- A robot reads start and goal marks on its right with one reflective sensor; this board holds it.
- Measured from the robot's centreline, the sensor's middle belongs at 60 to 70 mm. Its legs form a 2.54 × 5.08 mm rectangle.
- The board is bonded onto a packer 8.1 mm deep (fore and aft) and 10.6 mm wide, which spans 39.5 to 50.1 mm from the centreline. Two 0.9 mm pins on a 2.54 mm grid line the two up.
- The front tyre stands 1.6 mm behind the packer's rear edge line, from 63.8 mm outward.
- The sensor's three wires and a chip resistor are soldered by hand.
- Needed: one a year.

Packer and tyre leave a simple answer: a straight strip as deep as the packer, running outboard in front of the tyre. Anything deeper would eat into the 1.6 mm of air.

The strip is 8.1 × 33.5 mm, three rows by thirteen columns of a 2.54 mm grid. The sensor takes the last three columns, which puts its middle 68.9 mm from the centreline. The inner four columns lie on the packer, and the grid's own holes take the two pins.

Glass laminate, FR4, 1.6 mm thick, is stiff enough for a sensor of 0.3 g about 19 mm beyond the packer. It comes drilled and routed, with 1 mm holes that suit leaded parts and wires. Two holes are omitted where the chip resistor lies flat.

Bare laminate takes no solder, so the top face has a 1.8 mm copper pad, 0.035 mm thick, round each hole and one at each of the two omitted places, for the resistor's ends. Neighbouring pads lie 0.74 mm apart; thin wire links those that belong together.

The model, in FreeCAD:

```python
"""Right marker board. Its origin is the screw of a post, 47 mm to the right of the robot's centreline; x runs rearward, y to the right, and z = 0 is the face on the packer."""

import FreeCAD as App
import Part
from FreeCAD import Vector

GRID, GRID_HOLE, GRID_MARGIN, PERF_T, PERF_CORNER = 2.54, 1.0, 1.5, 1.6, 0.8
FAN_Y = 47.0
POST_X = 14.0
MARKER_X, MARKER_ROWS, MARKER_FIRST_Y, MARKER_COLUMNS = -34.9, 3, 41.0, 13
COPPER_D, COPPER_T = 1.8, 0.035  # solder pads on the top face


def plate(front, rear, inner, outer, radius, thickness):
    """A flat piece with rounded corners."""
    flat = Part.makeBox(rear - front, outer - inner, thickness, Vector(front, inner, 0))
    corners = [e for e in flat.Edges if e.BoundBox.ZLength > thickness / 2]
    return flat.makeFillet(radius, corners)


def marker_hole(row_number, column):
    """Marker boards have their origin at the post's screw."""
    return round(MARKER_X + POST_X + row_number * GRID, 2), round(MARKER_FIRST_Y - FAN_Y + column * GRID, 2)


def marker_box(rows, columns):
    """Front, rear, inner and outer edge round a field of holes."""
    (x0, y0), (x1, y1) = marker_hole(0, 0), marker_hole(rows - 1, columns - 1)
    return x0 - GRID_MARGIN, x1 + GRID_MARGIN, y0 - GRID_MARGIN, y1 + GRID_MARGIN


def make_right_marker_board():
    """The laminate, with a copper pad round each hole and one under each end of the chip resistor."""
    blank = plate(*marker_box(MARKER_ROWS, MARKER_COLUMNS), PERF_CORNER, PERF_T)
    last = MARKER_COLUMNS - 1
    ends = [marker_hole(2, last - 1), marker_hole(2, last)]
    grid = [marker_hole(r, c) for r in range(MARKER_ROWS) for c in range(MARKER_COLUMNS)]
    holes = [p for p in grid if p not in ends]

    pads = [Part.makeCylinder(COPPER_D / 2, COPPER_T, Vector(x, y, PERF_T)) for x, y in holes + ends]
    board = blank.multiFuse(pads)
    # drilled last, through copper and laminate together
    drills = [Part.makeCylinder(GRID_HOLE / 2, PERF_T + 2, Vector(x, y, -1)) for x, y in holes]
    return board.cut(drills).removeSplitter()


result = make_right_marker_board()
Part.show(result)
```
